The fixed half of a hinged tripod ring holds a 65 mm lens barrel in felt 0.5 mm thick, squeezed to 0.4 mm, 60 mm above the tripod's plate; 20,000 are needed a year, for outdoor use. From the lens axis, with angles counted upward from the right, it meets a 3 mm hinge pin at 37.8 mm and 41°, in the moving half's 7.8 mm fork; a latch sleeve, M11 x 0.75, on the 225° radius from 42 to 50.3 mm, under a knob whose skirt is 14.2 mm inside and comes in to 45.3 mm; the moving half's tongue, 11 mm wide, which reaches 41.3 mm out and 12 mm past that radius; and a grooved steel tripod socket, 11 mm across and 6.5 mm long, upright, 20 mm along the lens from mid-ring and 0.2 mm above the plate. Only 18 mm of barrel is free, and the latch draws the halves together with 510 N and thrusts outward on its sleeve with 295 N.

Ring, neck, foot and latch housing make one awkward shape, and 20,000 a year pay for a die, so this is a pressure die casting in aluminium A380, painted. The die opens along the lens with 1.5° of draft; slides form the latch pocket and the hollows in the sole.

The half ring is 16 mm wide and wraps about 175°, so the barrel lifts out. The neck is 39.5 mm wide and hollowed to side walls of about 3.2 mm. The socket is cast in, with 3 mm of aluminium round it and 1.2 mm above.

The pocket is 12 mm wide at its bottom and widens upward, which leaves over 0.5 mm each side of the tongue, and a lip shields the tongue from outside. The hinge lug is 7.3 mm wide for the 7.8 mm fork, with a 3.1 mm hole in which the pin turns. Bore and sole are milled from 0.4 mm of stock, to 65.8 mm across and flat.

CAD program (CadQuery, mm):

```python
"""Body."""

from math import cos, hypot, radians, sin, sqrt, tan
import cadquery as cq

AXIS_HEIGHT = 60
WIDTH = 16
LENS_D, LINER_T, LINER_SQUEEZE = 65, 0.5, 0.1
BORE_R = LENS_D / 2 + LINER_T - LINER_SQUEEZE  # the ring is round when it is clamped on the barrel
ARM_R, ARM_TIP_R, ARM_CURVE = 38.7, 40.3, 41
BODY_EDGE_R = 2
BORE_EDGE_R = 1.5
END_EDGE_R = 0.6
ROOT_R = 0.5
DRAFT, CORE_DRAFT, STOCK = 1.5, 3, 0.4
SLOPE = tan(radians(DRAFT))
CLEAR_R = 27  # outlines close inside the bore
NECK_W, NECK_BLEND_LEFT, NECK_BLEND_RIGHT = 39.5, 9, 18
HEEL_H, HEEL_SETBACK, HEEL_R = 11.5, 3.5, 12
FOOT_END, FOOT_T, FOOT_TIP_T, FOOT_TIP_R, FOOT_BLEND = 38, 8.2, 7.4, 16, 3
WALL, CORE_R = 3.2, 1
NECK_CORE_Y, NECK_CORE_T, FOOT_CORE_Y, FOOT_CORE_W, FOOT_CORE_DEPTH = 1.6, 7.2, 8.5, 30, 3.8
SOCKET_Y, SOCKET_BOSS_D = 20, 17
SOCKET_D, SOCKET_L, SOCKET_SINK, SOCKET_EDGE_R = 11, 6.5, 0.2, 0.8
KEY_W = 1.5
SOCKET_KEY_D = 9.4
HINGE_ANGLE, HINGE_R = 41, 37.8
KNUCKLE_R = 4.2
SHOULDER = 4.7
LUG_W = 7.3
LUG_LEAN = 25
LUG_HOLE = 3.1
LATCH_ANGLE = 225
PAD_U, LIP_U, LIP_V, LIP_R = 43.5, 40, 8.8, 2.4
SPLIT_V = 4.3
BOSS_D, BOSS_U = 13.5, 50.3  # the boss ends inside the knob
POCKET_W, POCKET_U, POCKET_V, SILL_V = 12, 42, -16.5, -10
TONGUE_U = 41.3
HEEL_V = 6.6
BUSH_D = 11


def turned(x, y, angle):
    a = radians(angle)
    return cq.Vector(x * cos(a) - y * sin(a), x * sin(a) + y * cos(a))


def uv(u, v):
    return turned(u, -v, LATCH_ANGLE)


def pq(p, q):
    return turned(HINGE_R + p, q, HINGE_ANGLE)


def at(point, y=0):
    """A point of the ring's outline, in space."""
    return cq.Vector(point.x, y, point.y)


PIN = pq(0, 0)
LATCH = cq.Plane(origin=(0, 0, 0), xDir=at(uv(0, 1)), normal=at(uv(1, 0)))  # x is v, z is u
HINGE = cq.Plane(origin=at(PIN), xDir=at(PIN), normal=(0, -1, 0))  # x is p, y is q
CORNER, SILL = uv(POCKET_U, POCKET_V), uv(CLEAR_R, SILL_V)  # the pocket's end wall


def nearest(shapes, *points):
    vertices = [cq.Vertex.makeVertex(*cq.Vector(point).toTuple()) for point in points]
    return [min(shapes, key=lambda shape: shape.distance(vertex)) for vertex in vertices]


def rounded(wire, *corners):
    """A sketch of a closed outline, with a radius at some of its corners."""
    sketch = cq.Sketch().face(wire)
    for corner, radius in corners:
        selector = cq.selectors.NearestToPointSelector(cq.Vector(corner).toTuple())
        sketch = sketch.vertices(selector).fillet(radius).reset()
    return sketch


def polygon(*points):
    return cq.Wire.makePolygon([cq.Vector(point) for point in points], close=True)


def drafted(section, width):
    """A section on the die's parting, drawn to both sides with draft."""
    return section.extrude(width / 2, taper=DRAFT).mirror("XZ", union=True)


def barrel(radius):
    return cq.Workplane("XZ", origin=(0, WIDTH / 2, 0)).circle(radius).extrude(WIDTH)


def end_edges(part, point):
    """The rim of a ring's end face, which the parting divides in two."""
    faces = nearest(part.faces().vals(), at(point, -WIDTH / 4), at(point, WIDTH / 4))
    return [edge for face in faces for edge in face.Edges() if abs(edge.Center().y) > 0.1]


def on_boss_root(edge):
    ends = [LATCH.toLocalCoords(point) for point in (edge.startPoint(), edge.endPoint())]
    return all(abs(hypot(p.x, p.y) - BOSS_D / 2) < 0.01 and p.z < BOSS_U - 1 for p in ends)


half, front, sole = NECK_W / 2, -WIDTH / 2, -AXIS_HEIGHT - STOCK

# The bore as cast: stock, draft and rounded mouths
r, y = BORE_R - STOCK, WIDTH / 2
bore_section = rounded(
    polygon(
        (0, -y - 1), (r + 2, -y - 1), (r + 2, -y), (r, -y), (r - y * SLOPE, 0),
        (r, y), (r + 2, y), (r + 2, y + 1), (0, y + 1),
    ),
    ((r, -y), BORE_EDGE_R),
    ((r, y), BORE_EDGE_R),
)
bore_core = cq.Workplane("XY").placeSketch(bore_section).revolve(360, (0, 0, 0), (0, 1, 0))

# The latch pocket, drawn upward; it clears the tongue by about 0.6 all round
mouth = uv(TONGUE_U, LIP_V + 1)
low, high = (POCKET_W / 2 + (z - CORNER.y) * SLOPE for z in (-AXIS_HEIGHT, AXIS_HEIGHT))
pocket_sides = (
    cq.Workplane("YZ", origin=(-AXIS_HEIGHT, 0, 0))
    .polyline([(-low, -AXIS_HEIGHT), (low, -AXIS_HEIGHT), (high, AXIS_HEIGHT), (-high, AXIS_HEIGHT)])
    .close()
    .extrude(2 * AXIS_HEIGHT)
)
pocket_core = (
    cq.Workplane("XZ", origin=(0, WIDTH / 2, 0))
    .polyline([mouth, uv(POCKET_U, HEEL_V), CORNER, SILL, (SILL.x, 0), (mouth.x, 0)])
    .close()
    .extrude(WIDTH)
    .intersect(pocket_sides)
)
pocket_core = pocket_core.newObject(nearest(pocket_core.edges().vals(), at(CORNER))).fillet(CORE_R)
pocket_core = pocket_core.newObject(
    nearest(pocket_core.edges().vals(), at(CORNER, -WIDTH / 2), at(CORNER, WIDTH / 2))
).fillet(ROOT_R)

# Hollows in the neck and round the socket, drawn downward
end_wall = CORNER - SILL
pocket_side = (
    cq.Workplane(cq.Plane(origin=at(CORNER), xDir=(0, 1, 0), normal=at(cq.Vector(-end_wall.y, end_wall.x))))
    .workplane(offset=WALL)
    .rect(4 * AXIS_HEIGHT, 4 * AXIS_HEIGHT)
    .extrude(-AXIS_HEIGHT)
)
neck_core = (
    cq.Workplane("XY", origin=(0, NECK_CORE_Y, sole))
    .rect(NECK_W - 2 * WALL, NECK_CORE_T)
    .extrude(AXIS_HEIGHT / 2, taper=DRAFT)
    .cut(barrel(BORE_R + WALL))
    .cut(pocket_side)
    .edges("not <Z")
    .fillet(CORE_R)
)
foot_outline = (
    cq.Workplane("XY")
    .moveTo(-FOOT_CORE_W / 2, FOOT_CORE_Y - SOCKET_Y)
    .lineTo(FOOT_CORE_W / 2, FOOT_CORE_Y - SOCKET_Y)
    .lineTo(FOOT_CORE_W / 2, 0)
    .threePointArc((0, FOOT_CORE_W / 2), (-FOOT_CORE_W / 2, 0))
    .close()
    .val()
)
foot_plan = (
    cq.Sketch()
    .face(foot_outline)
    .circle(SOCKET_BOSS_D / 2, mode="s")
    .rect(NECK_W, WALL, mode="s")
    .rect(WALL, 4 * NECK_W, mode="s")
    .vertices()
    .fillet(1.5 * CORE_R)
    .reset()
)
foot_cores = (
    cq.Workplane("XY", origin=(0, SOCKET_Y, sole))
    .placeSketch(foot_plan)
    .extrude(FOOT_CORE_DEPTH + STOCK, taper=CORE_DRAFT)
    .faces(">Z")
    .edges()
    .fillet(CORE_R)
)

# Half ring, guard lip and neck
pad_foot = uv(PAD_U, (-half - uv(PAD_U, 0).x) / uv(0, 1).x)
arm_foot = cq.Vector(half, -sqrt(ARM_R**2 - half**2))
arm_tip = pq(ARM_TIP_R - HINGE_R, -SHOULDER)
chord = arm_tip - arm_foot
sagitta = ARM_CURVE - sqrt(ARM_CURVE**2 - (chord.Length / 2) ** 2)
arm_middle = (arm_foot + arm_tip) * 0.5 + cq.Vector(chord.y, -chord.x) * (sagitta / chord.Length)
outline = cq.Workplane("XY").moveTo(arm_foot.x, arm_foot.y).threePointArc(arm_middle, arm_tip)
for point in (
    pq(CLEAR_R - HINGE_R, -SHOULDER),
    uv(CLEAR_R, LIP_V),
    uv(PAD_U, LIP_V),
    pad_foot,
    cq.Vector(-half, sole - 1),
    cq.Vector(half, sole - 1),
):
    outline = outline.lineTo(point.x, point.y)
ring = rounded(
    outline.close().val(),
    (uv(PAD_U, LIP_V), LIP_R),
    (pad_foot, NECK_BLEND_LEFT),
    (arm_foot, NECK_BLEND_RIGHT),
)
body = drafted(cq.Workplane("XZ").placeSketch(ring), WIDTH)

# The room behind the lip, which widens from the parting to both sides
spread = WIDTH * SLOPE
lip_room = (
    cq.Workplane("XZ", origin=(0, WIDTH, 0))
    .polyline([
        uv(CLEAR_R, SPLIT_V - spread),
        uv(LIP_U + spread, SPLIT_V - spread),
        uv(LIP_U + spread, 2 * LIP_V),
        uv(CLEAR_R, 2 * LIP_V),
    ])
    .close()
    .extrude(WIDTH, taper=DRAFT)
    .mirror("XZ", union=True)
)
body = body.cut(lip_room)

# Foot, with its sloping heel and its blend into the neck
tip = half - FOOT_END * SLOPE
plan = rounded(
    polygon((-half, 0), (half, 0), (tip, FOOT_END), (-tip, FOOT_END)),
    ((tip, FOOT_END), FOOT_TIP_R),
    ((-tip, FOOT_END), FOOT_TIP_R),
)
foot = cq.Workplane("XY", origin=(0, 0, sole)).placeSketch(plan).extrude(FOOT_T + FOOT_BLEND + 1)
crease, root = (front, HEEL_H - AXIS_HEIGHT), (-front, FOOT_T - AXIS_HEIGHT)
side = rounded(
    polygon(
        (front + HEEL_SETBACK, sole),
        (FOOT_END + 1, sole),
        (FOOT_END + 1, FOOT_TIP_T - AXIS_HEIGHT),
        root,
        (-front, ARM_R),
        (front, ARM_R),
        crease,
    ),
    (root, FOOT_BLEND),
    (crease, HEEL_R),
)
body = body.union(foot).intersect(
    cq.Workplane("YZ", origin=(-AXIS_HEIGHT, 0, 0)).placeSketch(side).extrude(2 * AXIS_HEIGHT)
)

# Rounded edges and the bore
z = sole + FOOT_T + FOOT_BLEND + 2
body = body.newObject(
    nearest(body.edges().vals(), (-half, front, z), (half, front, z), (half, -front, z))
    + body.edges("<Z").vals()
).fillet(BODY_EDGE_R)
body = body.cut(bore_core)
body = body.newObject(end_edges(body, pq(0, -SHOULDER))).fillet(END_EDGE_R)
body = body.newObject(end_edges(body, uv(BORE_R + WALL, SPLIT_V))).fillet(END_EDGE_R)

# Hinge lug
lean = radians(LUG_LEAN)
lug = (
    cq.Workplane(HINGE)
    .moveTo(KNUCKLE_R * cos(lean), -KNUCKLE_R * sin(lean))
    .threePointArc((0, KNUCKLE_R), (-KNUCKLE_R, 0))
    .lineTo(-KNUCKLE_R, -SHOULDER - 1)
    .lineTo(ARM_TIP_R - HINGE_R - 1, -SHOULDER - 1)
    .close()
)
body = body.union(drafted(lug, LUG_W))

# Knob boss
boss = (
    cq.Workplane(LATCH)
    .workplane(offset=PAD_U - BODY_EDGE_R)
    .circle(BOSS_D / 2)
    .extrude(BOSS_U - PAD_U + BODY_EDGE_R)
)
body = body.union(boss)
body = body.newObject([edge for edge in body.edges().vals() if on_boss_root(edge)]).fillet(ROOT_R)

# Cores, and the machined sole, bore and hinge hole
below_sole = (
    cq.Workplane("XY", origin=(0, 0, -AXIS_HEIGHT))
    .rect(4 * AXIS_HEIGHT, 4 * AXIS_HEIGHT)
    .extrude(-AXIS_HEIGHT)
)
body = (
    body.cut(pocket_core)
    .cut(neck_core)
    .cut(foot_cores)
    .cut(below_sole)
    .cut(barrel(BORE_R))
    .cut(cq.Workplane(HINGE).circle(LUG_HOLE / 2).extrude(WIDTH, both=True))
)

# The bush's thread, and the room of the cast-in socket
bush = cq.Workplane(LATCH).workplane(offset=BOSS_U).circle(BUSH_D / 2).extrude(LIP_U - BOSS_U)
key = (
    cq.Workplane("XY", origin=(0, SOCKET_Y, SOCKET_SINK - AXIS_HEIGHT + (SOCKET_L - KEY_W) / 2))
    .circle(SOCKET_D)
    .circle(SOCKET_KEY_D / 2)
    .extrude(KEY_W)
)
socket = (
    cq.Workplane("XY", origin=(0, SOCKET_Y, -AXIS_HEIGHT))
    .circle(SOCKET_D / 2)
    .extrude(SOCKET_SINK + SOCKET_L)
    .faces(">Z")
    .edges()
    .fillet(SOCKET_EDGE_R)
    .cut(key)
)

result = body.cut(bush).cut(socket)
```
